- **What it does:** screens a press brake's hydraulic cylinder in front and at both sides. There is one cylinder at each end of the press, in mirrored surroundings.
- **Datum:** the cylinder's axis, x outward, y to the rear; heights from the hood's lower edge.
- **Cylinder:** 340 mm square.
- **Height to cover:** 895 mm, with a lid on top.
- **Outer supports:** bar ends at x = 305, with M8 threads at y = 235 and 285, at heights of 157.5 and 737.5 mm.
- **Inner neighbour:** a fascia's end at x = −351, with M8 threads at y = −120, at heights of 390 and 505 mm.
- **The ram** passes inward between y = −30 and 30.
- **Load:** about 60 kg with lid and half the fascia.
- **Quantity:** 300 a year.

A light screen with three walls is one sheet with two bends. Mild steel, 2 mm thick, is laser cut and folded with 3 mm inside radii; lid and lower guard can be welded to it.

The inner wall runs back only to y = −45, so the ram passes 15 mm behind its edge. The front stands at y = −325. The outer wall reaches back to y = 305, past the supports, and lies flat on their ends. Four 9 mm holes there carry the hood, and two in the inner wall take the fascia.

Both sets of holes are symmetrical about half the height. Turned upside down, the same sheet therefore fits the other end of the press, and one blank and one bending program serve both hands.

The part in build123d (millimetres):

```python
"""Cylinder hood. Here x is the height above its lower edge, y runs outward from the press's middle, and z to the rear; the cylinder's axis stands at y = 1725, z = 0."""

import math
from collections import namedtuple
from functools import cache
from build123d import *

X, Y, Z = Vector(1, 0, 0), Vector(0, 1, 0), Vector(0, 0, 1)
PITCH = {3: 0.5, 4: 0.7, 5: 0.8, 6: 1, 8: 1.25, 10: 1.5, 12: 1.75, 16: 2, 20: 2.5}
TAP_DRILL = {3: 2.5, 4: 3.3, 5: 4.2, 6: 5, 8: 6.8, 10: 8.5, 12: 10.2, 16: 14, 20: 17.5}
CLEARANCE = {3: 3.4, 4: 4.5, 5: 5.5, 6: 6.6, 8: 9, 10: 11, 12: 13.5, 16: 17.5, 20: 22}
COUNTERBORE = {5: 10, 6: 11, 8: 15, 10: 18, 12: 20, 16: 26, 20: 36}
Holes = namedtuple("Holes", "kind d spots way depth sink", defaults=[0])


def grid(xs, ys, zs):
    return [Vector(x, y, z) for x in xs for y in ys for z in zs]


def row(count, pitch, middle=0):
    return [middle + pitch * (k - (count - 1) / 2) for k in range(count)]


def outline(points, plane=Plane.XY, lofted=False):
    """The face inside corners (x, y) or rounded corners (x, y, radius); a loft's corners are cubic curves."""
    if sum(a[0] * b[1] - a[1] * b[0] for a, b in zip(points, [*points[1:], points[0]])) < 0:
        points = points[::-1]
    corners, edges = [], []
    for before, p, after in zip([points[-1], *points], points, [*points[1:], points[0]]):
        at = Vector(p[0], p[1])
        if len(p) < 3 or not p[2]:
            corners.append([at])
            continue
        a, b = ((Vector(q[0], q[1]) - at).normalized() for q in (before, after))
        half = math.acos(a.dot(b)) / 2
        run = p[2] / math.tan(half)
        pull = run - 4 / 3 * p[2] * math.tan((math.pi / 2 - half) / 2)
        between = [at + a * pull, at + b * pull] if lofted else [at + (a + b).normalized() * (p[2] / math.sin(half) - p[2])]
        corners.append([at + a * run, *between, at + b * run])
    for corner, following in zip(corners, [*corners[1:], corners[0]]):
        if len(corner) > 1:
            edges.append((Edge.make_bezier if lofted else Edge.make_three_point_arc)(*corner))
        if (corner[-1] - following[0]).length > 1e-5:
            edges.append(Edge.make_line(corner[-1], following[0]))
    return plane * Face(Wire(edges))


def section(profile):
    """The half section (radius, z) of a round piece."""
    return outline(profile, Plane.XZ)


def drill_depth(holes):
    """How deep the full diameter of the drill goes."""
    return holes.depth + (3 * PITCH[holes.d] if holes.kind == "tap" else 0)


def ream_drill(d):
    return d - (0.2 if d < 13 else 0.5)


def drill(patterns):
    """Puts hole patterns into the part that is being built."""
    room = []
    for holes in patterns:
        r, deep = (CLEARANCE[holes.d] if holes.kind == "clear" else holes.d) / 2, drill_depth(holes)
        mouth = [(0, -holes.sink - 1), (COUNTERBORE[holes.d] / 2, -holes.sink - 1), (COUNTERBORE[holes.d] / 2, 0), (r, 0)] if holes.sink else [(0, -1), (r, -1)]
        core = TAP_DRILL[holes.d] / 2 if holes.kind == "tap" else 0
        end = [(r, holes.depth), (core, holes.depth), (core, deep), (0, deep + 0.6 * core)] if core else [(r, deep + 1), (0, deep + 1)]
        if holes.kind == "ream blind":
            core = ream_drill(holes.d) / 2
            end = [(r, deep), (core, deep), (0, deep + 0.6 * core)]
        tool = Solid.revolve(section(mouth + end), 360, Axis.Z)
        room += [Plane(spot, z_dir=holes.way) * tool for spot in holes.spots]
    add(room, clean=False, mode=Mode.SUBTRACT)


Folded = namedtuple("Folded", "path thick length holes windows", defaults=[(), ()])


def folded(sizes):
    """Adds a bent sheet; the inside radius is one and a half thicknesses. A window is (leg, corners in x and along that leg)."""
    path, t = [Vector(*p) for p in sizes.path], sizes.thick
    ways = [(b - a).normalized() for a, b in zip(path, path[1:])]
    sides = {1: [], -1: []}
    for p, a, b in zip(path, [ways[0], *ways], [*ways, ways[-1]]):
        turn = a.cross(b).Z
        for side, points in sides.items():
            q = p + Z.cross(a + b) * (side * t / 2 / (1 + a.dot(b)))
            points.append((q.X, q.Y, 0 if abs(turn) < 1e-6 else t * (1.5 if turn * side > 0 else 2.5)))
    extrude(outline(sides[1] + sides[-1][::-1], Plane.YZ), sizes.length, dir=X)
    for leg, corners in sizes.windows:
        on = Plane((0, path[leg].X, path[leg].Y), x_dir=X, z_dir=(0, -ways[leg].Y, ways[leg].X))
        extrude(outline(corners, on), t, both=True, mode=Mode.SUBTRACT)
    if sizes.holes:
        drill(sizes.holes)


PRESS_TOP = 4025
HOOD_IN = 1375
HOOD_OUT = 2030
HOOD_FOOT = 3130
HOOD_FRONT = -325
HOOD_BACK = 305
HOOD_HIGH = PRESS_TOP - HOOD_FOOT
STAY_LEVELS, STAY_Y, STAY_PITCH = row(2, 580, HOOD_HIGH / 2), 260, 50
HOOD_BOLTS = Holes("clear", 8, grid(STAY_LEVELS, [HOOD_OUT + 2], row(2, STAY_PITCH, STAY_Y)), -Y, 2)
FASCIA_BOLTS = Holes("clear", 8, grid(row(2, 115, HOOD_HIGH / 2), [HOOD_IN + 1], [-120]), -Y, 2)
CYLINDER_HOOD = Folded([(HOOD_IN, -45), (HOOD_IN, HOOD_FRONT), (HOOD_OUT + 1, HOOD_FRONT), (HOOD_OUT + 1, HOOD_BACK)], 2, HOOD_HIGH, [HOOD_BOLTS, FASCIA_BOLTS])


@cache
def make_cylinder_hood():
    with BuildPart() as part:
        folded(CYLINDER_HOOD)
    return part.part


result = make_cylinder_hood()
```
